- Carries a gearbox's output wheel and drives a coupling or sprocket at 55 rpm.
- Datum: flange face; + is outward.
- Coupling: 35 k6 from +9 to +89, key 10 x 8 x 70. Hubs are drawn on by an M12 end thread.
- Lip seal for a nominal 40 mm shaft, from +3 to −4.
- Ball bearings: 40 mm bore from −9 to −27, 35 mm bore from −79 to −96.
- Wheel: 40 H6 bore, hub from −31 to −75, key 12 x 8 x 36, pressed on from the rear. A loose spacer fills −75 to −79.
- Loads: 245 Nm; 4 kN radial at +49; 5.1 kN from the teeth at −53; 1 kN thrust either way.
- Runs in oil behind the seal. 3,000 a year.

Torque and the outside pull meet at the end keyway, where a 30 mm circle of metal is left. There 245 Nm gives 46 MPa of shear, and 4 kN at 35 mm gives 53 MPa of bending. That is comfortable for 42CrMo4, turned and ground on its seats.

A collar 48 mm across and 4 mm wide separates wheel and front bearing, and passes forward thrust to that bearing. The 35 mm rear seat runs 1 mm into the wheel's hub, so the spacer bears on the hub and not on the shaft's step.

The wheel seat begins at 39.95 mm and rises to 40.05 mm. The wheel slides until it has found its key, and only then grips.

The seal track is 39.85 mm, so the front bearing passes over it without scoring. It is hardened and ground, with a tapered lead-in for the lip. The taper starts at 38.8 mm, to leave a shoulder for the driven hub. A 40 mm seal normally wants a start of about 36.8 mm, so the lip can catch on that shoulder: the seal must go on over a fitting sleeve.

CAD program (CadQuery, mm):

```python
"""Output shaft."""

from math import radians, tan
import cadquery as cq

END_D, END_L, END_Z, END_FIT = 35, 80, 9, 0.01  # k6
END_TAP, END_TAP_L, END_DRILL_L, END_CENTRE_D = 12, 24, 32, 15
MESH_2_Z = -53
HUB_2_BORE, HUB_2_LENGTH, HUB_2_PRESS = 40, 44, 0.05
KEY_PRESS = 0.03
START_PLAY = 0.05  # each gear slides until it has found its key, and only then grips
SNUG = 0.007
B6208_BORE, B6208_WIDTH = 40, 18
B6207_BORE, B6207_WIDTH = 35, 17
TRACK_D = 39.85
OUTPUT_LEAD_D = 38.8
# width, height, length, depth in shaft: DIN 6885; keyways are drawn without their corner radii
END_KEY = (10, 8, 70, 5)
KEY_2 = (12, 8, 36, 5)
TAP_DRILL = {6: 5, 8: 6.8, 10: 9, 12: 10.2}
SPACER_WIDTH = 4
OUTPUT_COLLAR = 48
FRONT_Z = -27  # back of the front bearing
SPACER_Z = MESH_2_Z - HUB_2_LENGTH / 2
REAR_Z = SPACER_Z - SPACER_WIDTH - B6207_WIDTH  # back of the output shaft
CENTRE_D = 5


def step(d, start, end, lead=1, root=0.8):
    """One diameter of a turned outline. Outlines are (radius, z, corner): a corner over 0 is a radius, under 0 a chamfer."""
    return [(d / 2, start, -lead), (d / 2, end, root)]


def eased_step(first, d, start, rise, end, lead=1, root=0.8):
    """A press seat that begins at the smaller diameter first, and rises to d over 1 mm."""
    return [*step(first, start, rise, lead, 0), *step(d, rise + (1 if end > start else -1), end, 0, root)]


def gear_seat(bore, press, key, middle, start, end):
    """It grips once the hub is over the round end of the key."""
    width, _, length, _ = key
    return eased_step(bore - START_PLAY, bore + press, start, middle - (length - width) / 2 - 1, end, root=0.6)


OUTPUT_FRONT = [*step(END_D + END_FIT, END_Z + END_L, END_Z, root=0.6), (OUTPUT_LEAD_D / 2, END_Z, 0),
                *eased_step(TRACK_D, B6208_BORE + SNUG, END_Z - 1.5, FRONT_Z + B6208_WIDTH + 2, FRONT_Z, 0), (OUTPUT_COLLAR / 2, FRONT_Z, -0.5)]
OUTPUT_REAR = [*step(B6207_BORE + SNUG, REAR_Z, SPACER_Z + 1), *gear_seat(HUB_2_BORE, HUB_2_PRESS, KEY_2, MESH_2_Z, SPACER_Z + 1, SPACER_Z + HUB_2_LENGTH),
               (OUTPUT_COLLAR / 2, SPACER_Z + HUB_2_LENGTH, -0.5)]


def turned(outline):
    """A closed outline revolved about Z."""
    points = [(r, z) for r, z, _ in outline]
    half = cq.Sketch().polygon([*points, points[0]])
    for r, z, corner in outline:
        if corner:
            half.reset().vertices(cq.selectors.NearestToPointSelector((r, z, 0)))
            if corner > 0:
                half.fillet(corner)
            else:
                half.chamfer(-corner)
    return cq.Workplane("XZ").placeSketch(half.reset()).revolve(360, (0, 0, 0), (0, 1, 0))


def centre_hole(z, way, d=CENTRE_D):
    """A 60 degree centre in a shaft's end, from the axis outward."""
    return [(0, z + way * d / 2 / tan(radians(30)), 0), (d / 2, z, 0)]


def blind_hole(d, length, drill, depth):
    """A tapped or reamed hole along +Z, with its drilling and the drill's point."""
    return turned([(0, 0, 0), (d / 2, 0, 0), (d / 2, length, 0), (drill / 2, length, 0), (drill / 2, depth, 0), (0, depth + drill / 2 * tan(radians(20)), 0)])


def key_seat(key, d, z):
    """A closed keyway on the +X side of a shaft."""
    width, height, length, in_shaft = key
    return (
        cq.Workplane("YZ", origin=(d / 2 - in_shaft, 0, z))
        .slot2D(length + 0.2, width - KEY_PRESS, 90)
        .extrude(height)
    )


end_hole = (
    blind_hole(END_TAP, END_TAP_L, TAP_DRILL[END_TAP], END_DRILL_L)
    .rotate((0, 0, 0), (0, 1, 0), 180)
    .translate((0, 0, END_Z + END_L))
)

result = (
    turned([*centre_hole(REAR_Z, 1), *OUTPUT_REAR, *OUTPUT_FRONT[::-1], *centre_hole(END_Z + END_L, -1, END_CENTRE_D)[::-1]])
    .cut(end_hole)
    .cut(key_seat(END_KEY, END_D, END_Z + END_L / 2))
    .cut(key_seat(KEY_2, HUB_2_BORE, MESH_2_Z))
)
```
